Four struts hold a loaded fertilizer hopper's steel ring above the ground rails, two on each side. Measured on the seat faces, the upper M10 bolt hole is 304 mm further out and 767 mm higher than the lower one, in the same upright plane. The lower seat leans outward 24.5 degrees from vertical; the upper seat is vertical. The strut lies on the outer side of both. Each carries 1.3 kN at rest and twice that in a jolt, and shares a sideways load of half the hopper's contents with the frame in front. Rain and fertilizer dust reach it. The yearly number is 3,200.

Each end has to lie flat on its seat, and the seats differ by 24.5 degrees. A 32 x 4 mm S355 tube does this in one piece: it rises along the lower seat's lean and bends once, at 150 mm radius, to stand vertical at the top. The bend stays clear of the flattened end.

Pressing 36 mm of each end flat replaces welded end plates, which matters at 3,200 a year. The flats come out 48 mm wide and 8 mm thick, with an 11 mm hole for the bolt.

The bend puts the tube 36 mm off the line between the bolts, which brings it to only about 25 MPa at rest. The flats are the weak place, since they are thin in the sideways direction. I estimate about 250 MPa there under the sideways load, still to be tested. Two 6 mm holes near the foot drain the tube. The upper one sits 67 mm above the lower bolt on the inner side, which faces up, so alone it would leave about 17 ml of water between it and the flat. The lower one therefore goes through the outer wall, 32 mm above that bolt, and the upper one lets the air in. About 1 ml stays below the lower hole. The tube is already 17 mm deep there, so the flats remain the weak place.

The model, in FreeCAD:

```python
"""Strut, drawn in its place on the machine: Z is up from the rails' underside, Y = 0 midway between the rails, outward is -Y."""

from math import cos, radians, sin, tan

import FreeCAD as App
import Part
from FreeCAD import Vector

TUBE_D = 60
RAIL_Y = 318
RAIL_Z = TUBE_D / 2
VENT_D = 6
STRUT_VENT = 85
STRUT_DRAIN = 50
LUG_T = 8
STRUT_D = 32
STRUT_WALL = 4
STRUT_BEND = 150
STRUT_LEAN = 24.5
FLAT_L = 36
LUG_BOLT = 44
TAB_BOLT_Z = 821
M10_HOLE = 11
HOOP_Y = 662
HOOP_W = 25


def shift(x, y, z):
    return App.Placement(Vector(x, y, z), App.Rotation())


def turn(angle):
    return App.Placement(Vector(), App.Rotation(Vector(1, 0, 0), angle))


def placed(shape, place):
    shape = shape.copy()
    shape.Placement = place * shape.Placement
    return shape


STRUT_FOOT = (
    shift(0, -RAIL_Y, RAIL_Z)
    * turn(STRUT_LEAN)
    * shift(0, -TUBE_D / 2 - LUG_T - STRUT_WALL, LUG_BOLT)
)
STRUT_HEAD = shift(0, -HOOP_Y - HOOP_W / 2 - STRUT_WALL, TAB_BOLT_Z)
_, FOOT_Y, FOOT_Z = STRUT_FOOT.Base
_, HEAD_Y, HEAD_Z = STRUT_HEAD.Base
KNEE_Z = FOOT_Z + (FOOT_Y - HEAD_Y) / tan(radians(STRUT_LEAN))

ALONG_Y = turn(-90)
FLIP = turn(180)

# Tube with both ends pressed flat; their corners stay square
width, blend = 3.14 * (STRUT_D - STRUT_WALL) / 2 + STRUT_WALL, 1.2 * STRUT_D
ends = [STRUT_FOOT, STRUT_HEAD * FLIP]
first, last = [end * shift(0, 0, FLAT_L / 2 + blend) for end in ends]

half = width / 2 - STRUT_WALL
low, high = FLAT_L / 2, FLAT_L / 2 + blend
a = Vector(-half, -STRUT_WALL, low)
b = Vector(half, -STRUT_WALL, low)
c = Vector(half, STRUT_WALL, low)
d = Vector(-half, STRUT_WALL, low)
slot = Part.Wire([
    Part.LineSegment(a, b).toShape(),
    Part.Arc(b, Vector(width / 2, 0, low), c).toShape(),
    Part.LineSegment(c, d).toShape(),
    Part.Arc(d, Vector(-width / 2, 0, low), a).toShape(),
])
end = Part.makeLoft([slot, Part.Wire(Part.makeCircle(STRUT_D / 2, Vector(0, 0, high)))], True)
flat = Part.Face(slot).extrude(Vector(0, 0, -FLAT_L))
bolt_hole = Part.makeCylinder(M10_HOLE / 2, 10, Vector(0, -5, 0), Vector(0, 1, 0))
# The blend stays hollow down to the flat
room = Part.makeLoft(
    [
        Part.Wire(Part.Ellipse(Vector(0, 0, low), half, 0.5).toShape()),
        Part.Wire(Part.makeCircle(STRUT_D / 2 - STRUT_WALL, Vector(0, 0, high))),
    ],
    True,
)
end = end.fuse(flat).cut(bolt_hole).cut(room)

lean = radians(STRUT_LEAN)
tangent = STRUT_BEND * tan(lean / 2)
bend_start = Vector(0, HEAD_Y + tangent * sin(lean), KNEE_Z - tangent * cos(lean))
bend_mid = Vector(
    0,
    HEAD_Y + STRUT_BEND * (1 - cos(lean / 2)),
    KNEE_Z + tangent - STRUT_BEND * sin(lean / 2),
)
bend_end = Vector(0, HEAD_Y, KNEE_Z + tangent)
centre = Part.Wire([
    Part.LineSegment(first.Base, bend_start).toShape(),
    Part.Arc(bend_start, bend_mid, bend_end).toShape(),
    Part.LineSegment(bend_end, last.Base).toShape(),
])
outside, bore = [
    centre.makePipeShell([placed(Part.Wire(Part.makeCircle(radius)), first)], True, False)
    for radius in (STRUT_D / 2, STRUT_D / 2 - STRUT_WALL)
]
part = outside.cut(bore)
for place in ends:
    part = part.fuse(placed(end, place))

vent = placed(
    Part.makeCylinder(VENT_D / 2, STRUT_D),
    STRUT_FOOT * shift(0, 0, STRUT_VENT - FLAT_L / 2) * ALONG_Y,
)

# Lets the water out, low on the side that faces down
drain = placed(
    Part.makeCylinder(VENT_D / 2, STRUT_D),
    STRUT_FOOT * shift(0, 0, STRUT_DRAIN - FLAT_L / 2) * ALONG_Y * FLIP,
)

result = part.cut(vent).cut(drain)
Part.show(result)
```
